We need the deck that carries a reception robot's turning waist. Datum: robot's centre, +y rearward, mm.

It rests on four posts with M8 screws at (±152, −58) and (±152, 84). On top, centred at (0, −45), sits a crossed roller ring: 120 outside, moving inner race 85 across, eight M5 screws on a 105 circle. Cables rise through its middle. The ring must be centred accurately, because a belt runs from it to a gearmotor at (0, 135.2).

That motor is 42 in diameter and hangs down through the deck from its own slotted plate, which takes four M4 screws on 62 × 28. It needs a few millimetres of travel along y to tension the belt.

The torso brings up to 60 N m of tipping moment and 30 N m of turning torque. Dry indoor use, five a year.

A flat 6.35 mm plate of 6061-T6, laser cut, with threads and dowel holes made in one jig.

Screws alone would let the ring shift in their clearance. Three 6 mm dowels on a 126.04 mm circle therefore touch its rim, with 0.02 mm of play on the radius. Their holes are reamed to 5.98 mm for a press fit. The 87 mm opening clears the moving race by 1 mm all round and lets the cables up.

The motor passes through a slot 43 mm wide and 4 mm longer than that, so it can slide to tension the belt. Its plate screws into four M4 threads.

Two windows of 52 × 106 mm save about 90 g each. Beside the ring they leave some 145 mm of metal across the plate. If that section took the whole 60 N m, it would see 60,000/(145 × 6.35²/6) ≈ 62 MPa, so the windows are affordable.

The model, in build123d:

```python
"""Deck plate."""

import math
from build123d import *

TURN_Y = -45
CLEAR = {2: 2.4, 2.5: 2.9, 3: 3.4, 4: 4.5, 5: 5.5, 6: 6.6, 8: 9}
PLATE = 6.35
DOWEL = (6, 16)
DOWEL_TIGHT = 5.98
POSTS = [(152, -58), (-152, -58), (152, 84), (-152, 84)]
RING_MID = 85
RING_OD = 120
RING_OUTER_PCD = 105
WAIST_CENTRES = 180.2
JOINT_MOTOR_D = 42
MOTOR_SLOTS = (62, 28)


def flipped(points):
    return [(-x, *rest) for x, *rest in points]


ALONG = {"x": Plane.YZ, "y": Plane.ZX, "z": Plane.XY}


def block(x, y, z, r=0, axis="z", mode=Mode.ADD):
    """A block between three pairs of limits, its edges along axis rounded to r."""
    (x0, x1), (y0, y1), (z0, z1) = sorted(x), sorted(y), sorted(z)
    solid = Solid.make_box(x1 - x0, y1 - y0, z1 - z0, Plane((x0, y0, z0)))
    add(solid.fillet(r, solid.edges().filter_by(getattr(Axis, axis.upper()))) if r else solid, mode=mode)


def spot(axis, at, place):
    """The point at that distance along axis; place holds its other two coordinates in the order x, y, z."""
    return Vector(*place[:"xyz".index(axis)], at, *place[len(place[:"xyz".index(axis)]):])


def boss(d, axis, span, places=((0, 0),), mode=Mode.ADD):
    """Cylinders along axis over span, one at each place."""
    low, high = sorted(span)
    add([Solid.make_cylinder(d / 2, high - low, Plane(spot(axis, low, place), z_dir=ALONG[axis].z_dir)) for place in places], mode=mode)


def holes(d, axis, span, places=((0, 0),)):
    boss(d, axis, span, places, Mode.SUBTRACT)


def circle_of(d, count, start=0, centre=(0, 0)):
    return [(centre[0] + d / 2 * math.cos(a), centre[1] + d / 2 * math.sin(a)) for a in (math.radians(start + k * 360 / count) for k in range(count))]


def corners(w, h, centre=(0, 0)):
    return [(centre[0] + i * w / 2, centre[1] + j * h / 2) for j in (-1, 1) for i in (-1, 1)]


def prism(points, axis, span, r=0, mode=Mode.ADD):
    """An outline, its corners rounded to r, drawn along axis over span."""
    low, high = sorted(span)
    face = Face(Wire.make_polygon([spot(axis, low, p) for p in points]))
    add(Solid.extrude(face.fillet_2d(r, face.vertices()) if r else face, ALONG[axis].z_dir * (high - low)), mode=mode)


def link(a, b, width, axis, span, mode=Mode.ADD):
    """A round-ended bar from place a to place b."""
    across = [width / 2 * v / math.dist(a, b) for v in (b[1] - a[1], a[0] - b[0])]
    prism([(p[0] + way * across[0], p[1] + way * across[1]) for p, way in ((a, 1), (b, 1), (b, -1), (a, -1))], axis, span, mode=mode)
    boss(width, axis, span, (a, b), mode)


def symmetric(half):
    return half + flipped(half[::-1])


TURN_MOTOR_Y, RING_DOWELS = TURN_Y + WAIST_CENTRES, circle_of(RING_OD + DOWEL[0] + 0.04, 3, 90, (0, TURN_Y))  # the dowels centre the roller ring

with BuildPart() as part:
    prism(symmetric([(56, -114), (168, -76), (168, 100), (46, 166)]), "z", (0, PLATE), 12)
    holes(RING_MID + 2, "z", (0, PLATE), [(0, TURN_Y)])
    holes(CLEAR[8], "z", (0, PLATE), POSTS)
    holes(5, "z", (0, PLATE), circle_of(RING_OUTER_PCD, 8, 22.5, (0, TURN_Y)))
    holes(DOWEL_TIGHT, "z", (0, PLATE), RING_DOWELS)
    link((0, TURN_MOTOR_Y - 3), (0, TURN_MOTOR_Y + 1), JOINT_MOTOR_D + 1, "z", (0, PLATE), Mode.SUBTRACT)
    holes(4, "z", (0, PLATE), corners(*MOTOR_SLOTS, (0, TURN_MOTOR_Y)))
    for x in (-102, 102):
        block((x - 26, x + 26), (-40, 66), (0, PLATE), 14, mode=Mode.SUBTRACT)

result = part.part
```
